An electrical cabinet's door lies flush in its side wall. On the lock side it needs something to shut against, which the lock can also pull on.

Take the opening's vertical edge as x = 0, positive into the opening, and the wall's inner face as y = 0, negative into the cabinet.

- The wall is 1.5 mm sheet, and the part is fixed to its inside.
- The shut door's folded rim ends at y = -14.5 and begins at x = 2.
- The lock's tongue is at mid-height of the 670 mm door. Its clamping face lies at y = -16, and it reaches in to x = 1. Turned open, it stays beyond x = 25.
- The cabinet's back wall is at x = -22.5.
- Expect 100 N from a hand pushing the door.
- Nothing may show outside the shut door.
- 120 a year.

The door's rim and the lock's tongue are 1.5 mm apart, so one thickness of 1.5 mm sheet fits between them. The door shuts on its front and the tongue goes behind it.

A Z section brings that sheet to the right depth. One flange lies on the wall's inner face, the web goes 14.5 mm inward, and the other flange reaches 15 mm into the opening. That overlaps the tongue by 14 mm and leaves 10 mm to the tongue when it is turned open. The web starts 1.5 mm behind the opening's edge, out of sight. The wall flange ends at x = -19, 3.5 mm short of the back wall.

DC01 bends cleanly and welds to the cabinet's sheet. The stop is 300 mm long, centred on the lock, where the pull acts. It is laser-cut and bent twice.

The part in FreeCAD (millimetres):

```python
"""Door stop. A Z behind the opening's edge: the door shuts on its front, and the lock's tongue goes behind it."""

import FreeCAD as App
import Part
from FreeCAD import Vector

CAB_T = 1.5
DOOR_DEEP = 16


def edges_at(shape, *points):
    """The upright edges whose middles are at these points."""
    return [e for e in shape.Edges if any(e.CenterOfMass.distanceToPoint(p) < 0.01 for p in points)]


deep = DOOR_DEEP - CAB_T

# The section of sheet CAB_T thick: along one face, and back along the other
points = [Vector(15, -deep, -150), Vector(-1.5, -deep, -150), Vector(-1.5, 0, -150), Vector(-19, 0, -150)]
inner = [
    Vector(15, -deep - CAB_T, -150),
    Vector(-1.5 - CAB_T, -deep - CAB_T, -150),
    Vector(-1.5 - CAB_T, -CAB_T, -150),
    Vector(-19, -CAB_T, -150),
]
section = Part.Face(Part.makePolygon(points + inner[::-1] + points[:1]))
stop = section.extrude(Vector(0, 0, 300))

# The bends: inside, then outside
inside = edges_at(stop, Vector(-1.5, -deep, 0), Vector(-1.5 - CAB_T, -CAB_T, 0))
stop = stop.makeFillet(CAB_T, inside)
outside = edges_at(stop, Vector(-1.5 - CAB_T, -deep - CAB_T, 0), Vector(-1.5, 0, 0))
stop = stop.makeFillet(CAB_T + CAB_T, outside)

result = stop
Part.show(result)
```
